Please design the large gear of a robot's waist drive; 300 a year. It bolts to the centre gear of a hollow reducer, whose mounting face is the datum. That face has a pilot of 56 mm, 3 high, and six M5 threads on a 74 mm circle.

The driving pinion has 22 teeth, module 2, 20° pressure angle. Its axis is 100 mm away, and its teeth span from 4 below the datum to 18 above. A 50 × 65 × 7 ball bearing steadies your gear, with its inner ring from 18 to 25 above the datum. A fixed cable tube of 42 mm runs through the middle.

The room round it is 88 mm in radius, and 23 high outside a radius of 48. Inside that radius the bearing's housing comes down to 17.5 above the datum. It is greased. The gear carries up to 42 N m at 950 rpm, reversing constantly. Play in the mesh shows at the robot's tool, so keep it to about 0.1 mm.

A centre distance of 100 mm at module 2 means 100 teeth in all, so the wheel has 78. At 42 N m the tooth force is 42/0.078 = 540 N. On a 13 mm face that bends the teeth with about 540/(13 × 2 × 0.43) = 48 MPa. Strength is easy; wear and play decide the material.

I choose 16MnCr5, turned, hobbed and case-hardened, with the flanks, the centring recess and the mounting face round it ground afterwards because hardening distorts them. Each tooth is 0.04 mm thin, which gives 0.08 in the mesh if the pinion is cut likewise. The teeth lie from 3 to 16 mm above the datum, inside the pinion's width.

A 56 mm recess, 3.5 deep, centres the wheel on the pilot. The screw heads sink 6 mm into the web. The hub ends in a ground seat of 50.01 mm for a light press fit, behind a 53 mm shoulder that bears on the inner ring alone. The 44 mm bore clears the cable tube by 1 mm all round.

The model, in FreeCAD:

```python
"""J1 wheel."""

import math
import FreeCAD as App
import Part
from FreeCAD import Vector

CLEARANCE = {3: 3.4, 4: 4.5, 5: 5.5, 6: 6.6, 8: 9, 10: 11}
CENTRE = (0, 0)


def polar(radius, angle, at=CENTRE):
    return at[0] + radius * math.cos(math.radians(angle)), at[1] + radius * math.sin(math.radians(angle))


def ring(count, pcd, start=0, at=CENTRE):
    return [polar(pcd / 2, start + 360 * k / count, at) for k in range(count)]


BEARING_FIT = 0.01  # interference or play of a bearing's ring
MODULE = 2
WHEEL_TEETH = 78
BACKLASH = 0.04
WHEEL_SPAN = (3, 16)
WHEEL_SCREWS = ring(6, 74)


def lathed():
    """A turned blank along z."""
    low, high = WHEEL_SPAN
    tip_r = MODULE * (WHEEL_TEETH + 2) / 2
    seat_r = (50 + BEARING_FIT) / 2
    c = 0.5  # chamfer
    inside = [(28 + c, 0), (28, c), (28, 3.5), (22 + c, 3.5), (22, 3.5 + c), (22, 25 - c), (22 + c, 25)]
    # the rim's chamfers run on to 1 mm outside the teeth, whose tips are flat
    outside = [
        (45 - c, 0), (45, c), (45, low),
        (tip_r - c, low), (tip_r + 1, low + c + 1), (tip_r + 1, high - c - 1), (tip_r - c, high),
        (26.5, high), (26.5, 18 - c), (26.5 - c, 18),
        (seat_r, 18), (seat_r, 25 - c), (seat_r - c, 25),
    ]
    points = [Vector(r, 0, z) for r, z in inside + outside[::-1]]
    profile = Part.Face(Part.makePolygon(points + points[:1]))
    # start in a gap, so that the seam splits no tooth
    profile.rotate(Vector(0, 0, 0), Vector(0, 0, 1), 180 / WHEEL_TEETH)
    return profile.revolve(Vector(0, 0, 0), Vector(0, 0, 1), 360)


def spur_teeth(teeth, low, high):
    """The gaps between involute teeth of 20 degrees; one tooth points along +x."""
    pitch_r = MODULE * teeth / 2
    base_r, root_r, tip_r = pitch_r * math.cos(math.radians(20)), pitch_r - 1.25 * MODULE, pitch_r + MODULE
    involute = lambda r: math.degrees(math.tan(math.acos(min(1, base_r / r))) - math.acos(min(1, base_r / r)))
    half = lambda r: 90 / teeth - math.degrees(BACKLASH / 2 / pitch_r) + involute(pitch_r) - involute(r)
    first = max(base_r, root_r + 0.3 * MODULE)
    flank = [(root_r, half(first) + math.degrees(0.25 * MODULE / root_r)), *((r, half(r)) for r in (first + (tip_r - first) * k / 4 for k in range(5)))]

    def point(r, angle):
        return Vector(*polar(r, angle), low)

    def spline(points):
        curve = Part.BSplineCurve()
        curve.interpolate(points)
        return curve.toShape()

    edges = []
    for a in (360 * k / teeth for k in range(teeth)):
        rising = [point(r, a - h) for r, h in flank]
        falling = [point(r, a + h) for r, h in flank[::-1]]
        following = point(root_r, a + 360 / teeth - flank[0][1])
        edges += [
            spline(rising),
            Part.LineSegment(rising[-1], falling[0]).toShape(),
            spline(falling),
            Part.LineSegment(falling[-1], following).toShape(),
        ]
    gear = Part.Face(Part.Wire(edges)).extrude(Vector(0, 0, high - low))
    return Part.makeCylinder(tip_r + 2, high - low, Vector(0, 0, low)).cut(gear)


wheel = lathed().cut(spur_teeth(WHEEL_TEETH, WHEEL_SPAN[0] - 1, WHEEL_SPAN[1] + 1))
for x, y in WHEEL_SCREWS:
    wheel = wheel.cut(Part.makeCylinder(9.5 / 2, WHEEL_SPAN[1] - 10 + 1, Vector(x, y, 10)))
    wheel = wheel.cut(Part.makeCylinder(CLEARANCE[5] / 2, 12, Vector(x, y, -1)))

result = wheel
Part.show(result)
```
